A floor-standing pump module for isopropanol and PGMEA, built of 2 mm stainless sheet, needs the outer side wall of its solvent bay, 60 a year. Measured back from the module's front face and up from the floor, the wall lies flush between the sheet edges of the front at 28 mm, the back at 734 mm and the deck at 777 mm; their skirts end 26 mm up. Its inner face seals to a sump (underside 109 mm up at 381 mm back, falling 1 degree to the rear), holds a pump tray 145 mm up and a valve shelf 572 mm up, takes two 8 mm rods at 566/762 and 720/310 mm (back/up), and joins foot plates 45 mm up, reaching 110 mm back from the front and forward to 652 mm at the rear, with up to 1,200 N on the deck.

This wall must close one side, seal to the sump and pass deck load to the feet. I laser cut it from 2 mm 304 sheet, which stands both solvents and matches its neighbours, so the butt welds lie flush on both faces. It stays flat, 706 × 751 mm: the front, back and deck bring the folded corners, and every outer seam falls on a flat face that can be ground.

An arch in the lower edge leaves two legs, each 142 mm wide at the bottom and wider than the foot plates welded to them. Even if this wall took the whole 1,200 N, the legs would see 1,200 / (2 × 142 × 2) = 2.1 MPa. The arch stops 101 mm up. At its rear top corner the sump's underside is at 106 mm, which leaves 5 mm of wall below the sealing weld.

Two 8.2 mm holes let the rods come through, to be plug welded from outside.

The model, in CadQuery:

```python
"""Right wall."""

import cadquery as cq

MODULE_D = 762
DECK_Z, ARCH_Z, SKIRT_Z = 805, 101, 26
SHEET = 2
RETURN = 28  # folded edges of front, back and deck
SEAM_Z = DECK_Z - RETURN
SIDE_LEG = 170
LEG_RAKE = 56
LACING_RODS = [(566, 762), (720, 310)]
LACING_D = 8


def arch(span, leg):
    """What is cut out of a skirt between its two legs."""
    return (
        cq.Workplane("XY")
        .polyline([(leg, SKIRT_Z), (span - leg, SKIRT_Z), (span - leg - LEG_RAKE, ARCH_Z), (leg + LEG_RAKE, ARCH_Z)])
        .close()
        .extrude(SHEET)
        .edges("|Z and >Y")
        .fillet(3)
    )


def side_wall():
    return (
        cq.Workplane("XY")
        .polyline([(RETURN, SKIRT_Z), (MODULE_D - RETURN, SKIRT_Z), (MODULE_D - RETURN, SEAM_Z), (RETURN, SEAM_Z)])
        .close()
        .extrude(SHEET)
        .cut(arch(MODULE_D, SIDE_LEG))
    )


result = (
    side_wall()
    .faces(">Z")
    .workplane(origin=(0, 0, 0))
    .pushPoints(LACING_RODS)
    .hole(LACING_D + 0.2)  # plug welded
)
```
